This link moves a palletizing robot's upper arm from a crank at the shoulder. Datum: the lower pin's centre, in the link's mid-plane.

The pins are 1,250 mm apart. Each has a 40 mm journal for two tapered bearings, 68 x 19 mm, a 50 x 62 x 7 seal on the pin's side, and a 104 mm lid with four M6 on a circle of 84 on the other. The lower pin stands on a face 30 mm outboard of the mid-plane, the upper on one 30 mm inboard.

With the arms stretched, the link pulls 42 kN, and for a moment about 97 in an emergency stop. The shoulder axis then lies 310 mm along the pin line and 113 beside it, and a hub of 204 mm radius fills the link's plane there. 200 a year, greased in service.

A straight link would run through the hub, so this one bows round it. Its inner edge follows an arc of 245 mm radius, centred close to the shoulder axis in the stretched pose, and keeps more than 25 mm from the hub.

The bow turns a pull into bending, and its curve raises that by an eighth at the inner edge. The worst section lies 27 degrees round the arc from its crest, toward the lower pin: it is 101 x 45 mm, and its middle lies 144 mm off the pin line. Pull gives 8 MPa and bending 89, so about 97; the emergency stop brings 224. EN-GJS-500-7 of this thickness yields at 300.

A curved bar with thick eyes suits sand casting, parted along the mid-plane with draft both ways. The eyes are 112 mm across and 54 wide, faced and bored for bearings and seals. They open to opposite sides, as the pins do. Each has a drilled and tapped way for a grease nipple. Two 8.5 mm holes hold the casting for machining, each 80 mm from its pin. The upper one lies on the pin line. There the lower one's centre would lie 3 mm outside the bar's inner edge and the hole would only nick the metal, so it stands 63 mm along the pin line and 49 beside it, toward the bow, in the middle of the bar.

The model, in CadQuery:

```python
"""Drive rod."""

import math
import cadquery as cq

LOWER_L = 1250
DRAFT, TOOLING_D = 1.5, 8.5
ROUGH_BREAK = 1
PRESS = 0.02
LEAD_IN = 0.8
M6, M6_PITCH, M6_DRILL = 6, 1, 5

EYE_W = 54
EYE_R = 56
EYE_MOUTH = 4
ROD_BEARING, ROD_SEAL = (40, 68, 19), (50, 62, 7)  # 32008
EYE_DEPTH = 2 * ROD_BEARING[2] + EYE_MOUTH
CAP_SCREW_PCD, CAP_SCREW_DEPTH = 84, 14
DRIVE_ROD_OUTLINE = [(0, 0, 46), (322, -119, -245), (470, -1385, -1500), (LOWER_L, 0, 46), (690, -372, 600), (320, 0, 245)]
THICKNESS = 45


def outline(circles):
    """A band laid anticlockwise round circles (x, y, r); a negative r is a hollow corner."""
    normals = []
    for (ax, ay, p), (bx, by, q) in zip(circles, circles[1:] + circles[:1]):
        dx, dy = bx - ax, by - ay
        normals.append(math.atan2(dy, dx) - math.acos((p - q) / math.hypot(dx, dy)))
    path = cq.Workplane("XY")
    for k, (x, y, r) in enumerate(circles):
        start = normals[k - 1]
        sweep = (normals[k] - start) % (2 * math.pi) - 2 * math.pi * (r < 0)
        first, middle, last = [
            (x + r * math.cos(start + sweep * t), y + r * math.sin(start + sweep * t)) for t in (0, 0.5, 1)
        ]
        path = path.lineTo(*first) if k else path.moveTo(*first)
        path = path.threePointArc(middle, last)
    return path.close()


def turned(points, z=0):
    """Corners (r, z) revolved about Z."""
    return cq.Workplane("XZ", origin=(0, 0, z)).polyline(points).close().revolve(360, (0, 0, 0), (0, 1, 0))


def grease_way(x, z, angle):
    """On the rim, between seal and bearings."""
    c, s = math.cos(math.radians(angle)), math.sin(math.radians(angle))
    plane = cq.Plane(origin=(x + EYE_R * c, EYE_R * s, z), xDir=(0, 0, 1), normal=(c, s, 0))
    way = cq.Workplane(plane).circle(M6_DRILL / 2).extrude(-(EYE_R - 29))
    return way.union(cq.Workplane(plane).circle(M6 / 2).extrude(-8))


# Upper half of the casting, with draft from the parting at mid-thickness
rim_r = EYE_R - 0.5
rim = turned(
    [(rim_r - ROUGH_BREAK, 0), (rim_r + ROUGH_BREAK, -2 * ROUGH_BREAK), (rim_r + ROUGH_BREAK, 0)],
    EYE_W / 2,
)
eye = cq.Workplane("XY").circle(EYE_R).extrude(EYE_W / 2, taper=DRAFT).cut(rim)
half = (
    outline(DRIVE_ROD_OUTLINE)
    .extrude(THICKNESS / 2, taper=DRAFT)
    .faces(">Z")
    .edges()
    .fillet(6)
    .union(eye)
    .union(eye.translate((LOWER_L, 0, 0)))
)
casting = half.union(half.mirror("XY"))

# Bearing and seal seats, with the mouth at z = 0
bearing_r, seal_r = (ROD_BEARING[1] - PRESS) / 2, ROD_SEAL[1] / 2
bore = turned([
    (0, 0),
    (bearing_r + LEAD_IN, 0),
    (bearing_r, -LEAD_IN),
    (bearing_r, -EYE_DEPTH),
    (seal_r, -EYE_DEPTH),
    (seal_r, -EYE_W + LEAD_IN),
    (seal_r + LEAD_IN, -EYE_W),
    (0, -EYE_W),
])

# A blind hole is drilled deeper than it is tapped
drill_depth = CAP_SCREW_DEPTH + 2 * M6_PITCH
cap_screw = turned([
    (0, 0),
    (M6 / 2, 0),
    (M6 / 2, -CAP_SCREW_DEPTH),
    (M6_DRILL / 2, -CAP_SCREW_DEPTH),
    (M6_DRILL / 2, -drill_depth),
    (0, -drill_depth - 0.6 * M6_DRILL / 2),
]).val()
cap_screws = (
    cq.Workplane("XY")
    .polarArray(CAP_SCREW_PCD / 2, 45, 360, 4)
    .eachpoint(lambda loc: cap_screw.moved(loc), True)
)

# The eye at the origin opens downwards, the far one upwards
piece = casting
for tool in (bore, cap_screws):
    piece = piece.cut(tool.rotate((0, 0, 0), (1, 0, 0), 180).translate((0, 0, -EYE_W / 2)))
    piece = piece.cut(tool.translate((LOWER_L, 0, EYE_W / 2)))

nipple_z = EYE_DEPTH + 2 - EYE_W / 2
piece = piece.cut(grease_way(0, nipple_z, 170)).cut(grease_way(LOWER_L, -nipple_z, 55))

# Both tooling holes lie 80 from their pin; the lower one in the middle of the bowed limb,
# which has left the pin line there.
tooling = (
    cq.Workplane("XY", origin=(0, 0, -EYE_W / 2))
    .pushPoints([(63, 49), (LOWER_L - 80, 0)])
    .circle(TOOLING_D / 2)
    .extrude(EYE_W)
)

result = piece.cut(tooling)
```
